Pupils mesh this loose gear straight with a servo, through a window in its front. The servo's gear has module 0.7, 25 teeth, 20 degrees, no profile shift, and is 5.2 mm wide.

Ours has 28 teeth, so the axes stand 18.55 mm apart. Only its rim enters the window, and there it has 6.9 mm of height between the sill and a disc that covers the servo gear's top. Outside the window there is room for a hub. Over it, 13.5 mm above the sill, the servo's flange stands out to 15.4 mm from the axis of the servo's gear. It screws onto an M8 axle from the classroom set.

A stalled servo puts 2.45 N m on its own gear. Expect dry rooms, no regular greasing, and drops on the floor. Each kit has two, which makes 6,000 a year.

The stalled servo pushes with 2.45 N m / 8.75 mm = 280 N. The teeth are 6.1 mm wide, which leaves 0.8 mm of air in the window. Down on the sill they still cover 4.4 mm of the servo's teeth. Counting only that width, the root sees 280 / (4.4 x 0.7 x 0.35) = 260 MPa. C45 stands that without hardening.

The blank is turned and tapped M8, and the 28 teeth are hobbed to 21 mm across the tips. A hub on one side, 10.8 mm across and 1.9 mm high, brings the thread to 8 mm, one full diameter. It leaves 1.4 mm of wall round the thread and stays well outside the window. Its edges are broken by 0.3 mm for the fingers. A film of oil keeps rust off.

The thread alone holds the gear one way only. Driven the other way, the stalled servo turns it with 280 N x 9.8 mm = 2.7 N m and unscrews it, and nothing on the gear itself stops that. So a thin M8 nut (ISO 4035), 4 mm high, goes into the kit with each gear. It is locked against the plain face before the gear meets the servo: hold the teeth between soft jaws, and tighten the nut to 8 N m. Oiled steel lets go at about 0.7 of that, 5.6 N m, which is twice what the servo brings. The nut sits over the servo's foot, whose top lies 5.7 mm below the sill, so at least 1.7 mm stays free; an ordinary nut, 6.8 mm high, would strike the foot. The axle has to come from below, where it passes the foot by 0.95 mm, and end under the servo's flange: its side stands 18.55 - 4 = 14.55 mm from the servo's axis, so further up it would run 0.85 mm into the flange.

CAD program (build123d, mm):

```python
"""Gear 28."""

import math
from build123d import *

EDGE = 0.3
WINDOW_GEAR = (0.7, 25, 0, 12.2, 5.2)
BACKLASH = 0.02
PRESSURE_ANGLE = 20
KIT_MODULE = WINDOW_GEAR[0]
GEAR_28 = (28, 6.1, 10.8, 1.9, 8)  # teeth, width, hub, hub height, thread; a thin M8 nut locks against the plain face, z = 0
UP = (Align.CENTER, Align.CENTER, Align.MIN)


def flank_point(module, teeth, shift, radius, way, k=0, play=0):
    """On the involute of tooth k, the first of which lies on +x."""
    pitch, angle = module * teeth / 2, math.radians(PRESSURE_ANGLE)
    thick, roll = module * (math.pi / 2 + 2 * shift * math.tan(angle)) - BACKLASH, math.acos(min(pitch * math.cos(angle) / radius, 1))
    turn = 2 * math.pi * k / teeth + way * (thick / 2 / pitch + math.tan(angle) - angle - math.tan(roll) + roll + play / radius)
    return radius * math.cos(turn), radius * math.sin(turn)


def tip_diameter(module, teeth, shift=0, cut=0):
    return module * (teeth + 2 + 2 * shift - 2 * cut)


def teeth_face(module, teeth, shift=0, cut=0):
    """Involute spur teeth."""
    gear, pitch = (module, teeth, shift), module * teeth / 2
    base, tip, root = pitch * math.cos(math.radians(PRESSURE_ANGLE)), tip_diameter(*gear, cut) / 2, pitch - module * (1.25 - shift)
    foot = base if base > root + 0.1 * module else root
    with BuildLine() as tooth:
        for way in (-1, 1):
            ThreePointArc([flank_point(*gear, r, way) for r in (foot, (foot + tip) / 2, tip)])
            if foot > root:
                Line(flank_point(*gear, root, way), flank_point(*gear, foot, way))
        Line(flank_point(*gear, tip, -1), flank_point(*gear, tip, 1))
        Line(flank_point(*gear, root, 1), flank_point(*gear, root, -1, 1))
    return Face(Wire([edge.rotate(Axis.Z, 360 * k / teeth) for k in range(teeth) for edge in tooth.edges()]))


def kit_gear(teeth, wide, hub, hub_high, bore):
    with BuildPart() as gear:
        Cylinder(hub / 2, wide + hub_high, align=UP)
        Hole(bore / 2)
        chamfer(gear.faces().sort_by(Axis.Z)[-1].edges(), EDGE)
        with BuildSketch():
            add(teeth_face(KIT_MODULE, teeth))
            Circle(bore / 2, mode=Mode.SUBTRACT)
        extrude(amount=wide)
    return gear.part


result = kit_gear(*GEAR_28)
```
